Holds the motor of a cement mixer on a flat upright steel plate, and lets the belt be tightened. Heights are measured off the plate; positions are from the motor shaft's centre.

- Motor: 6.5 kg, 124 mm across, shaft toward the plate. Its face has four M6 threads on a 68 mm square and a 40 mm spigot, 4 mm high.
- The belt runs in a plane 28 mm off the plate, which is 22 mm in front of the motor's face. It leaves upward to a 160 mm pulley 188 mm above, and pulls with about 400 N.
- The plate has four holes for M6 bolts, at 90 mm to each side and 38 mm up and down.
- Adjustment: 8 mm up and down. A bar put through 9 mm holes in the plate, 90 mm to each side and 64 mm up, should be able to push the part down.
- Room in the case: 250 mm wide. Warm, some damp.
- 20,000 a year.

The belt has to run between motor and plate and leave upward, so the part is a bridge, open above and below. It is 2.5 mm mild steel, pierced, blanked and folded four times.

Its height follows from the belt: 28 + 22 = 50 mm from plate to motor face. The legs stand about 134 mm apart inside, well clear of the belt as it widens toward the large pulley. The feet spread to 210 mm, to reach the bolts.

The top has a 42 mm hole for the motor's spigot and four 6.6 mm holes for its screws. In the feet, four upright slots, 6.6 mm wide and 16 mm between end centres, give the 8 mm each way. The bridge is 120 mm long, so its upper edge lies 60 mm above the shaft, level with the lower edge of the plate's 9 mm holes. A bar through them bears on that edge and levers the motor down, against the belt.

The part in OpenSCAD (millimetres):

```openscad
// Motor bracket.

$fn = 96;

M6_HOLE = 6.6;
BRIDGE_T = 2.5;
BRIDGE_L = 50;
BRIDGE_W = 136;
BRIDGE_SPAN = 210;
BRIDGE_H = 120;
BRIDGE_HOLE = 42;
BRIDGE_BOLTS = [180, 76];
BRIDGE_SLOT = 16;
MOTOR_BOLTS = 68;

MOTOR_BOLT_AT = [for (x = [-1, 1], y = [-1, 1]) [x, y] * MOTOR_BOLTS / 2];

CORNER_R = 5;
eps = 0.01;

// inside of the bends, then outside
bend_in = BRIDGE_T;
bend_out = 2 * BRIDGE_T;

top_bend = [BRIDGE_W / 2 + BRIDGE_T / 2 - bend_out, BRIDGE_L - bend_out];
foot_bend = [BRIDGE_W / 2 - BRIDGE_T / 2 + bend_out, bend_out];

function arc(c, r, from, to, n = $fn / 4) =
    [for (i = [0 : n]) let (a = from + (to - from) * i / n) c + r * [cos(a), sin(a)]];

// the right half of the section, from the underside of the top round to its upper face
side = concat(
    arc(top_bend, bend_in, 90, 0),
    arc(foot_bend, bend_out, 180, 270),
    [[BRIDGE_SPAN / 2, 0], [BRIDGE_SPAN / 2, BRIDGE_T]],
    arc(foot_bend, bend_in, 270, 180),
    arc(top_bend, bend_out, 0, 90)
);

module section() {
    polygon(concat(side, [for (i = [len(side) - 1 : -1 : 0]) [-side[i].x, side[i].y]]));
}

// what rounding takes off the corners of the feet
module corners() {
    for (mx = [0, 1], my = [0, 1])
        mirror([mx, 0, 0]) mirror([0, my, 0])
            translate([BRIDGE_SPAN / 2 - CORNER_R, BRIDGE_H / 2 - CORNER_R, -eps])
                linear_extrude(BRIDGE_T + 2 * eps)
                    difference() {
                        square(CORNER_R + eps);
                        circle(CORNER_R);
                    }
}

module bracket() {
    difference() {
        rotate([90, 0, 0])
            linear_extrude(BRIDGE_H, center = true)
                section();
        corners();
    }
}

module holes() {
    translate([0, 0, -eps])
        linear_extrude(BRIDGE_L + 2 * eps) {
            circle(d = BRIDGE_HOLE);
            for (p = MOTOR_BOLT_AT)
                translate(p) circle(d = M6_HOLE);
        }
}

module slots() {
    translate([0, 0, -eps])
        linear_extrude(BRIDGE_L + 2 * eps)
            for (x = [-1, 1], y = [-1, 1])
                translate([x * BRIDGE_BOLTS.x / 2, y * BRIDGE_BOLTS.y / 2])
                    hull()  // the bracket slides down to tighten the belt
                        for (s = [-1, 1])
                            translate([0, s * BRIDGE_SLOT / 2]) circle(d = M6_HOLE);
}

difference() {
    bracket();
    holes();
    slots();
}
```
